A drone's detachable wings are steadied by a carbon tube of 10 mm outside diameter that passes right through the fuselage. I need the guide it slides in. Operators push the tube in by hand at every rigging, from -15 to 40 °C.

The guide runs across the fuselage and is bonded into two 3 mm plywood ribs, 64 mm each side of the centreline, and into the wing stubs, whose outer faces are at 134.8 mm. It must not stand out of those faces. The holes in ribs and stubs will be made to suit you, but a bulkhead face lies only 6.3 mm behind the tube's axis. If a lift rotor stops, the carbon tube presses up or down with 290 N near one end. We build 150 aircraft a year.

The bulkhead settles the outside: with 6.3 mm from axis to face, a 12 mm sleeve leaves 0.3 mm clear. The inside is 10.2 mm, which gives the carbon tube 0.2 mm of play for a hand fit. That leaves a wall of 0.9 mm.

Phenolic laminate suits this thin wall. It bonds well and, unlike bare aluminium, does not corrode against carbon. The load is light for it: 290 N over 20 mm of a 10 mm tube is 1.5 MPa of bearing pressure.

The piece is a plain tube sawn to 268 mm, with no other work. It ends at 134 mm on each side, 0.8 mm inside the stub faces, so a small error in length or bonding cannot hold the wing off its stub.

The model, in build123d:

```python
"""Rear sleeve. It runs along x from one end at x = 0, so the fuselage's centreline is at x = 134."""

from collections import namedtuple
from build123d import *

WING_ROOT = 135
Joiner = namedtuple("Joiner", "y z d bore reach")  # roll-wrapped carbon tube, with 0.2 of play in its sleeve
REAR_JOINER = Joiner(570.5, 4, 10, 8, 183)
SLEEVE_WALL, SLEEVE_PLAY = 0.9, 0.2
CUT = Mode.SUBTRACT


def sleeve_d(joiner):
    return joiner.d + SLEEVE_PLAY + 2 * SLEEVE_WALL


d = sleeve_d(REAR_JOINER)
inside = REAR_JOINER.d + SLEEVE_PLAY
length = 2 * (WING_ROOT - 1)

with BuildPart() as stock:
    with BuildSketch(Plane.YZ):
        Circle(d / 2)
        if inside:
            Circle(inside / 2, mode=CUT)
    extrude(amount=length)

result = stock.part
```
